A six-pole servomotor needs its stator core, 85 mm long, built up from sheets; you design the sheet. We will use 510,000 a year.

On the motor axis, the core is glued into an aluminium tube of 63 mm bore. Inside it turns a rotor of 35 mm diameter, at up to 3,000 rpm, so the flux alternates at 150 Hz. The core carries nine coils, each round its own tooth, with 84 turns of 0.425 mm wire. They are wound in place by a needle that needs a way of 2.4 mm between neighbours. The winding may reach about 145 °C, and its heat has to leave through the tube.

At half a million a year this is a stamping. Electrical steel of 0.5 mm keeps eddy losses modest at 150 Hz, and 170 sheets make the 85 mm.

The outside is 62.88 mm, which leaves 0.06 mm of glue all round: enough to fill, thin enough to pass heat. The 36 mm bore gives an air gap of 0.5 mm.

Nine coils mean nine teeth. Each is 6.4 mm wide with parallel sides, so the flux stays even along it and the slot gets the rest of the room. A tooth's flux splits two ways in the outer ring, so 3.55 mm at the thinnest is enough there, just over half a tooth. The teeth widen into shoes at the bore, which gather flux and hold the coils in. The slot mouths between the shoes are 2.4 mm, the needle's way. Slot corners are rounded for the punch.

The part in CadQuery (millimetres):

```python
"""Lamination."""

import math
import cadquery as cq

STATOR_BOND = 0.12
STATOR_D = 63
LAMINATION_T = 0.5
SLOTS, STATOR_BORE, TOOTH_W, SHOE_R, YOKE_R, SLOT_MOUTH = 9, 36, 6.4, 19.6, 27.7, 2.4


def polar(radius, angle):
    return radius * math.cos(math.radians(angle)), radius * math.sin(math.radians(angle))


def slot_corners(mouth_r):
    """One stator slot, centred on +x, from a mouth that begins at mouth_r; each corner with its radius."""
    half = math.pi / SLOTS

    def on_tooth(r):
        return polar(r, math.degrees(half - math.asin(TOOTH_W / 2 / r)))

    side = [(mouth_r, SLOT_MOUTH / 2, 0.3), (SHOE_R - 0.7, SLOT_MOUTH / 2, 0.3), (*on_tooth(SHOE_R), 0.3), (*on_tooth(YOKE_R), 0.4)]
    return [*[(x, -y, r) for x, y, r in side], (YOKE_R + 0.3, 0, 8), *side[::-1]]


def stator_stack(outside, thickness):
    corners = slot_corners(STATOR_BORE / 2 - 2)
    points = [corner[:2] for corner in corners]
    outline = cq.Sketch().polygon([*points, points[0]])
    for x, y, radius in corners:
        outline = outline.vertices(cq.selectors.NearestToPointSelector((x, y, 0))).fillet(radius).reset()

    slot = cq.Workplane("XY").placeSketch(outline).extrude(thickness)
    stack = cq.Workplane("XY").circle(outside / 2).circle(STATOR_BORE / 2).extrude(thickness)
    for i in range(SLOTS):
        stack = stack.cut(slot.rotate((0, 0, 0), (0, 0, 1), (i + 0.5) * 360 / SLOTS))
    return stack


lamination = stator_stack(STATOR_D - STATOR_BOND, LAMINATION_T)

result = lamination
```
